A gearbox swings this crank through 159° to work the push rod of a lift, 400 a year. The gearbox's output flange is 60 mm across, with a 30 mm spigot 5 mm long and eight M6 threads on a 46 mm circle. The rod's 16 mm pin stands 30.5 mm from the axis, needs an 18.5 mm deep seat, and carries the rod 2 mm clear of the crank's outer face, across the axis. Peak torque is 240 N m. If a switch fails, the crank itself must land on a fixed steel block, 3° beyond each end of travel. Seen from the rod's side and measured from the pin, the block's near flank lies 39° clockwise at the start of travel and 101.8° anticlockwise at the end; it reaches from 33 mm radius outward.

Since the crank must be its own end stop, I make it a round hub of 32 mm radius with a sector of 45.5 mm radius. The sector's flanks lie at 36° and 98.8° from the pin, which gives the 3° on each side. It overlaps the block by 12.5 mm of radius, where 240 N m lands as about 6 kN.

The outline is laser-cut from 19 mm S355, deep enough for the pin's seat; the bores are then finished on the mill. Only seven of the eight flange threads can be used, as the eighth would break into the pin's bore. Seven M6 12.9 screws at about 16 kN each hold 7 x 16,000 x 0.14 x 0.023 = 360 N m by friction, half as much again as the peak. Their heads sink 6.5 mm into counterbores, because the rod sweeps right over them.

CAD program (CadQuery, mm):

```python
"""Crank."""

import math
import cadquery as cq

T19 = 19.05
CLEAR = {3: 3.4, 4: 4.5, 5: 5.5, 6: 6.6, 8: 9, 10: 11}
LEAD_IN = 0.5
OUTPUT_PCD = 46
OUTPUT_PILOT = 30
STROKE = 60
ARM = 50
THROW = 30.5
SHAFT_YS = (-180, 90)
SHAFT_Z = 95
CRANK_AT = cq.Vector(-82, 82)
SWING = math.degrees(math.asin(STROKE / 2 / ARM))
REACH = ARM * math.cos(math.radians(SWING))
FRONT_SHAFT = cq.Vector(SHAFT_YS[0], SHAFT_Z)
TO_CRANK = CRANK_AT - FRONT_SHAFT
LEVER_MID = math.degrees(math.atan2(TO_CRANK.y, TO_CRANK.x) + math.acos(REACH / TO_CRANK.Length))  # the lever's chord points at the crank
CRANK_SWING = math.degrees(math.asin(STROKE / 2 / THROW))
OVERRUN = 3  # degrees of the crank between each end of the stroke and its stop, which comes 7 short of dead centre
PIN_D = 16
BOSS_R = 15
CRANK_HUB_R = 32
CRANK_R = THROW + BOSS_R
STOP_HALF = 30


def circle_of(diameter, count, start=0, about=(0, 0)):
    return [(about[0] + diameter / 2 * math.cos(a), about[1] + diameter / 2 * math.sin(a)) for a in (math.radians(start + 360 * k / count) for k in range(count))]


def sector(radius, start, end):
    first, middle, last = [
        (radius * math.cos(a), radius * math.sin(a))
        for a in (math.radians(start), math.radians((start + end) / 2), math.radians(end))
    ]
    return cq.Workplane("XY").lineTo(*first).threePointArc(middle, last).close()


CRANK_TURN = LEVER_MID - CRANK_SWING  # of its pin, lowered
CRANK_FLANKS = (-90 + STOP_HALF + OVERRUN - CRANK_TURN, 270 - STOP_HALF - OVERRUN - 2 * CRANK_SWING - CRANK_TURN)
CRANK_PINS, CRANK_SCREWS = [(THROW, 0)], circle_of(OUTPUT_PCD, 8)[1:]  # seven M6 12.9 hold 360 N m by friction
CRANK_SINK = (11, 6.5)

crank = (
    cq.Workplane("XY")
    .circle(CRANK_HUB_R)
    .extrude(T19)
    .union(sector(CRANK_R, *CRANK_FLANKS).extrude(T19))
    .faces(">Z")
    .workplane(origin=(0, 0, T19))
    .pushPoints([(0, 0)])
    .hole(OUTPUT_PILOT)
    .pushPoints(CRANK_PINS)
    .hole(PIN_D)
    .edges("%CIRCLE")
    .filter(lambda e: e.radius() < CRANK_HUB_R - 1)
    .chamfer(LEAD_IN)
    .pushPoints(CRANK_SCREWS)
    .cboreHole(CLEAR[6], CRANK_SINK[0], CRANK_SINK[1])
)

result = crank
```
